- Job: hold a stepper motor's rear bearing and divide its windings from the wiring space behind; 10,000 a year.
- Datum: the stator's rear face, on the axis. The stator is 85 mm square, with a 50 H7 bore and 0.1 mm of air round the rotor, which ends 4.4 mm in front of the datum.
- The bearing, 35 x 11 mm, starts at the datum. Behind it lie a 0.5 mm shim, 34.6 mm across, and a 50 N wave spring, 31.6 mm across and 1.6 mm high as fitted, which must never be flattened.
- Coil heads and their board reach 11.1 mm back, between radii 26.6 and 38.4 mm. The heads end at 8.5 mm; behind them the board has a notch for the outer earth point's pad, 8 mm wide about x = 8 mm and open outward from y = 33.1 mm (y up, z forward).
- At ±22.5, ±37.5 mm, M4 tie screws reach 8.5 mm in from the front, and M4 cover screws 7.6 mm in from behind. A 2 mm cover gasket is squeezed to 1.6 mm.
- It carries a terminal strip (two M2.5 screws, 8 mm apart), a grommet (10 mm hole, 1.5 mm panel) and M4 earth points inside and outside.
- Loads: 32 N radial; 30 N pushes the bearing rearward against the spring. Outside is IP54.

Most of what this shield does is hold other things, so die-cast A380 suits it: pads, posts and pocket come out of the die, and only mating faces and threads are cut.

A 50 h7 spigot and the 35 H7 bearing seat are turned together to keep the rotor central. The seat is 11.8 mm deep, and a 32 mm pocket for the spring goes on to 13.1 mm. The step between them stops the shim after 0.3 mm of travel, so the spring keeps its wave.

The coil pocket is 14.5 mm deep and leaves a 3 mm floor. Tie and cover screws share four threaded holes through 17.5 mm of shield and 1.6 mm of stop pad; 3 mm stays free between their tips. The pads set the gasket's squeeze, and four lugs 4 mm high locate gasket and cover.

The terminal strip sits on a 6 mm plinth that gives its screws thread. The outer earth hole is blind, with 5.4 mm of thread, so no water gets in there.

CAD program (FreeCAD, mm):

```python
"""Rear shield."""

from math import cos, radians, sin, sqrt, tan
import FreeCAD as App
import Part
from FreeCAD import Vector

FRAME = 85
MOUNT_PITCH = 70
FLUTE_R, FLUTE_FLARE, EDGE_R = 7, 12, 2.5  # corner recesses that clear the mounting screws
REAR_L = 17.5
TIE_X, TIE_Y = 22.5, 37.5
M4 = 4
LEAD_IN = 0.5
UNDERCUT = 0.2
DRAFT, CORE_DRAFT, STOCK, CAST_R, ROOT_R, WALL = 1, 3, 0.5, 1, 0.8, 3
POCKET_R = 39  # room for the coil heads
REAR_POCKET = REAR_L - WALL
BOSS_R, BOSS_DRAFT, SEAT_DRAFT = 25.3, 1.5, 2.5
SPIGOT_H, SPIGOT_PLAY = 3, 0.01  # the bearing boss ends in a full ring, 50 h7, that centres on all 48 teeth of the stator's bore
CORING_R, CORING_W, CORING_ARC, CORING_DEPTH = 21.3, 3.5, 42, 9.5  # six slots between bearing seat and spigot keep the walls even
SHOULDER_H = 1.5
EARTH_X, EARTH_Z = 8, -12
EARTH_PAD_Y, EARTH_PAD_W, EARTH_THREAD_L = 33.6, 7, 5.4  # the hole is blind, so the housing stays shut
EARTH_SEAT_D, EARTH_SEAT_Y = 10, FRAME / 2 - 0.5
POST_AT, POST_D, POST_H = (32, -12), 9.5, 4  # inner earth point
STRIP_Y, PLINTH_W, PLINTH_H = -4, 5.5, 6
STRIP_SCREW_D = 2.5
STRIP_THREAD_L = 6.4
GROMMET_AT, GROMMET_HOLE, GROMMET_PANEL, GROMMET_SEAT_D = (-30, -15), 10, 1.5, 15
LUG_L, LUG_T, LUG_H, LUG_PLAY = 16, 2, 4, 0.2  # locate gasket and cover
GASKET_GAP = 1.6
STOP_D = 8
BORE_D = 50
POLES = 6
BEARING_D = 35
BEARING_W = 11
SEAT_D = BEARING_D + 0.01
WAVE_H = 1.6
WAVE_POCKET_D, WAVE_FLOOR_R, END_FLOAT = 32, 13, 0.3  # the step round the spring's pocket stops shim and outer ring after the end float
SHIM_T = 0.5
STRIP_PITCH = 8
ORIGIN, X, Y, Z = Vector(0, 0, 0), Vector(1, 0, 0), Vector(0, 1, 0), Vector(0, 0, 1)


def lean(length, angle):
    return length * tan(radians(angle))


def line(a, b):
    return Part.LineSegment(a, b).toShape()


def arc(a, b, c):
    return Part.Arc(a, b, c).toShape()


def outline(corners, z=0, inset=0):
    """Closed wire with corners (x, y) or (x, y, fillet radius); an inset needs them counterclockwise."""
    points = [Vector(c[0], c[1], z) for c in corners]
    bends = []
    for i, point in enumerate(points):
        before = (point - points[i - 1]).normalize()
        after = (points[(i + 1) % len(points)] - point).normalize()
        turn = before.getAngle(after)
        shift = inset if before.cross(after).z > 0 else -inset
        tip = point + (after - before) * (shift / sin(turn))
        if len(corners[i]) == 3:
            radius = corners[i][2] - shift
            run = radius * tan(turn / 2)
            sag = radius / cos(turn / 2) - radius
            middle = tip + (after - before) * (sag / (2 * sin(turn / 2)))
            bends.append((tip - before * run, middle, tip + after * run))
        else:
            bends.append((tip,))
    edges = []
    for i, bend in enumerate(bends):
        edges.append(line(bends[i - 1][-1], bend[0]))
        if len(bend) == 3:
            edges.append(arc(*bend))
    return Part.Wire(edges)


def drafted(corners, top, length, draft):
    """A drafted block that narrows downwards from z = top."""
    return Part.makeLoft([outline(corners, top), outline(corners, top - length, lean(length, draft))], True, True)


def section(*corners):
    """Half section revolved about z; each corner is (radius, z) or (radius, z, fillet radius)."""
    half = Part.Face(outline(corners))
    half.rotate(ORIGIN, X, 90)
    return half.revolve(ORIGIN, Z, 360)


def edges_at(shape, z):
    return [e for e in shape.Edges if all(abs(v.Z - z) < 1e-4 for v in e.Vertexes)]


def add_rounded(body, feature, radius):
    """Fuse a feature to the body, and fillet the edges where they meet."""
    joined = body.fuse(feature).removeSplitter()
    root = []
    for edge in joined.Edges:
        middle = Part.Vertex(edge.valueAt((edge.FirstParameter + edge.LastParameter) / 2))
        if all(middle.distToShape(shape)[0] < 1e-3 for shape in (feature, body)):
            root.append(edge)
    return joined.makeFillet(radius, root)


def tie_places():
    return [(x, y) for x in (-TIE_X, TIE_X) for y in (-TIE_Y, TIE_Y)]


def rounded_outline(*quarter):
    """The corners of an outline mirrored about both axes, from the corners (x, y, radius) of its first quarter."""
    return [(sx * x, sy * y, r) for sx, sy in ((1, 1), (-1, 1), (-1, -1), (1, -1)) for x, y, r in quarter[::sx * sy]]


def flute_corners(inset):
    half, flute = FRAME / 2 - inset, FLUTE_R + inset
    apex = MOUNT_PITCH / 2 - flute / sin(radians(45 + FLUTE_FLARE)) / sqrt(2)
    edge = apex - lean(half - apex, FLUTE_FLARE)
    return (half, edge, EDGE_R), (apex, apex, flute), (edge, half, EDGE_R)


def body_outline():
    """The fluted square that shields, stator and cover share."""
    return rounded_outline(*flute_corners(0))


def pocket_outline():
    """A shield's pocket: round beside the tie screws, and cored out into the four free lobes."""
    diagonal, aside = POCKET_R / sqrt(2), WALL / sqrt(2)
    return rounded_outline(flute_corners(FRAME / 2 - POCKET_R)[0], (diagonal + aside, diagonal - aside, FLUTE_R), (lean(POCKET_R, 22.5), POCKET_R, POCKET_R - WALL))


def coil_pocket(depth):
    """The die's core for a shield's inner side: the room for the coil heads, round the bearing boss. The stator's face is z = 0."""
    height = depth + SPIGOT_H
    boss = Part.makeCone(BOSS_R + lean(height, BOSS_DRAFT), BOSS_R, height, Vector(0, 0, -depth))
    pocket = drafted(pocket_outline(), STOCK, depth + STOCK, CORE_DRAFT).cut(boss)
    return pocket.makeFillet(ROOT_R, edges_at(pocket, -depth)), boss


def arc_slot(width, z):
    """A slot along an arc about z, with round ends."""
    r, a = width / 2, radians(CORING_ARC / 2)
    inner, outer = CORING_R - r, CORING_R + r
    x, y = CORING_R * cos(a) - r * sin(a), CORING_R * sin(a) + r * cos(a)
    outer_start, outer_end = Vector(outer * cos(a), -outer * sin(a), z), Vector(outer * cos(a), outer * sin(a), z)
    inner_start, inner_end = Vector(inner * cos(a), -inner * sin(a), z), Vector(inner * cos(a), inner * sin(a), z)
    return Part.Wire([
        arc(outer_start, Vector(outer, 0, z), outer_end),
        arc(outer_end, Vector(x, y, z), inner_end),
        arc(inner_end, Vector(inner, 0, z), inner_start),
        arc(inner_start, Vector(x, -y, z), outer_start),
    ])


def boss_coring(depth=CORING_DEPTH):
    """The die's six blades between bearing seat and spigot; a rib stays under each pole."""
    floor = SPIGOT_H - depth
    blade = Part.makeLoft([arc_slot(CORING_W, SPIGOT_H), arc_slot(CORING_W - 2 * lean(depth, CORE_DRAFT), floor)], True, True)
    blade = blade.makeFillet(ROOT_R, edges_at(blade, floor))
    return [blade.rotated(ORIGIN, Z, (i + 0.5) * 360 / POLES) for i in range(POLES)]


def bearing_core(bores, floor_r):
    """The cored hole for bores of (diameter, depth under the stator's face), relieved inside floor_r."""
    corners, top = [(0, SPIGOT_H)], SPIGOT_H
    for d, depth in bores:
        mouth, floor = (d - STOCK) / 2, STOCK - depth
        corners += [(mouth, top), (mouth - lean(top - floor, SEAT_DRAFT), floor, ROOT_R)]
        top = floor
    return section(*corners, (floor_r, top), (floor_r - SHOULDER_H, -depth - SHOULDER_H, CAST_R), (0, -depth - SHOULDER_H))


def seat_cut(bores):
    """What is turned off a shield's inner side: stator face, spigot, and bores of (diameter, depth)."""
    spigot, seat = (BORE_D - SPIGOT_PLAY) / 2, SEAT_D / 2
    corners, top = [], SPIGOT_H - LEAD_IN
    for d, depth in bores:
        corners, top = [(d / 2, -depth), (d / 2, top), *corners], -depth
    return section((0, top), *corners, (seat + LEAD_IN, SPIGOT_H), (spigot - LEAD_IN, SPIGOT_H),
                   (spigot, SPIGOT_H - LEAD_IN), (spigot, -UNDERCUT), (spigot + 2, -UNDERCUT), (spigot + 5, 0), (FRAME, 0), (FRAME, 2 * SPIGOT_H), (0, 2 * SPIGOT_H))


WAVE_DEPTH = BEARING_W + SHIM_T + WAVE_H
REAR_BORES = [(SEAT_D, BEARING_W + SHIM_T + END_FLOAT), (WAVE_POCKET_D, WAVE_DEPTH)]


def earth_pad():
    """The round-topped pad behind the outer earth screw; z is the screw's axis, and y points to the pocket's floor."""
    half, drop = EARTH_PAD_W / 2, REAR_POCKET + EARTH_Z + CAST_R
    foot = half + lean(drop, CORE_DRAFT)
    crown = lean(half, CORE_DRAFT) - half / cos(radians(CORE_DRAFT))
    a, b, c, d = Vector(-half, 0, 0), Vector(-foot, drop, 0), Vector(foot, drop, 0), Vector(half, 0, 0)
    profile = Part.Wire([line(a, b), line(b, c), line(c, d), arc(d, Vector(0, crown, 0), a)])
    pad = Part.Face(profile).extrude(Vector(0, 0, POCKET_R + CAST_R - EARTH_PAD_Y))
    return pad.makeFillet(ROOT_R, [e for e in edges_at(pad, 0) if e.CenterOfMass.y < drop - 0.1])


def back_coring():
    """The rear shield's taller boss is cored from the terminal room as well, up to a closed web."""
    blades = boss_coring(REAR_L + SPIGOT_H - CORING_DEPTH - WALL)
    return [blade.rotated(ORIGIN, X, 180).translated(Vector(0, 0, SPIGOT_H - REAR_L)) for blade in blades]


def back_cone(x, y, d, length, direction):
    """A drafted round that narrows away from the shield's back."""
    return Part.makeCone(d / 2, d / 2 - lean(length, CORE_DRAFT), length, Vector(x, y, -REAR_L), direction)


def plinth_outline(z, inset=0):
    r, x = PLINTH_W / 2 - inset, STRIP_PITCH - PLINTH_W / 2
    a, b = Vector(-x, STRIP_Y - r, z), Vector(x, STRIP_Y - r, z)
    c, d = Vector(x, STRIP_Y + r, z), Vector(-x, STRIP_Y + r, z)
    return Part.Wire([line(a, b), arc(b, Vector(x + r, STRIP_Y, z), c), line(c, d), arc(d, Vector(-x - r, STRIP_Y, z), a)])


def rear_casting():
    pocket, boss = coil_pocket(REAR_POCKET)
    lug_r = FRAME / 2 - WALL - LUG_PLAY - LUG_T / 2
    casting = drafted(body_outline(), STOCK, REAR_L + STOCK, DRAFT)
    casting = casting.cut(pocket).fuse(boss).removeSplitter()
    casting = casting.cut(boss_coring() + back_coring())
    casting = casting.cut(bearing_core(REAR_BORES, WAVE_FLOOR_R))

    pad = earth_pad()
    pad.Placement = App.Placement(Vector(EARTH_X, EARTH_PAD_Y, EARTH_Z), App.Rotation(X, -90 - DRAFT))
    casting = add_rounded(casting, pad, CAST_R / 2)

    stops = [back_cone(x, y, STOP_D, GASKET_GAP, -Z) for x, y in tie_places()]
    casting = casting.fuse(stops).removeSplitter()

    lug = drafted(rounded_outline((LUG_T / 2, LUG_L / 2, 0.4 * LUG_T)), -REAR_L, LUG_H, CORE_DRAFT)
    lug.translate(Vector(lug_r, 0, 0))
    lugs = Part.makeCompound([lug.rotated(ORIGIN, Z, 90 * i) for i in range(4)])
    casting = add_rounded(casting, lugs, CAST_R / 2)

    plinth = Part.makeLoft([plinth_outline(-REAR_L), plinth_outline(-REAR_L - PLINTH_H, lean(PLINTH_H, CORE_DRAFT))], True, True)
    casting = add_rounded(casting, plinth, ROOT_R)

    casting = add_rounded(casting, back_cone(*POST_AT, POST_D, POST_H, -Z), ROOT_R)

    for d, depth in ((GROMMET_SEAT_D, WALL - GROMMET_PANEL), (GROMMET_HOLE + 2 * lean(WALL, CORE_DRAFT), WALL)):
        casting = casting.cut(back_cone(*GROMMET_AT, d, depth, Z))
    return casting


shield = rear_casting().cut(seat_cut(REAR_BORES))
holes = [Part.makeCylinder(M4 / 2, 2 * FRAME, Vector(x, y, -FRAME)) for x, y in tie_places()]
holes.append(Part.makeCylinder(M4 / 2, WALL + POST_H, Vector(*POST_AT, -REAR_POCKET), -Z))
for x in (-STRIP_PITCH / 2, STRIP_PITCH / 2):
    holes.append(Part.makeCylinder(STRIP_SCREW_D / 2, STRIP_THREAD_L, Vector(x, STRIP_Y, -REAR_L - PLINTH_H)))
earth = Vector(EARTH_X, EARTH_SEAT_Y, EARTH_Z)
holes.append(Part.makeCylinder(EARTH_SEAT_D / 2, WALL, earth, Y))
holes.append(Part.makeCylinder(M4 / 2, EARTH_THREAD_L, earth, -Y))
for hole in holes:
    shield = shield.cut(hole)

result = shield.removeSplitter()
Part.show(result)
```
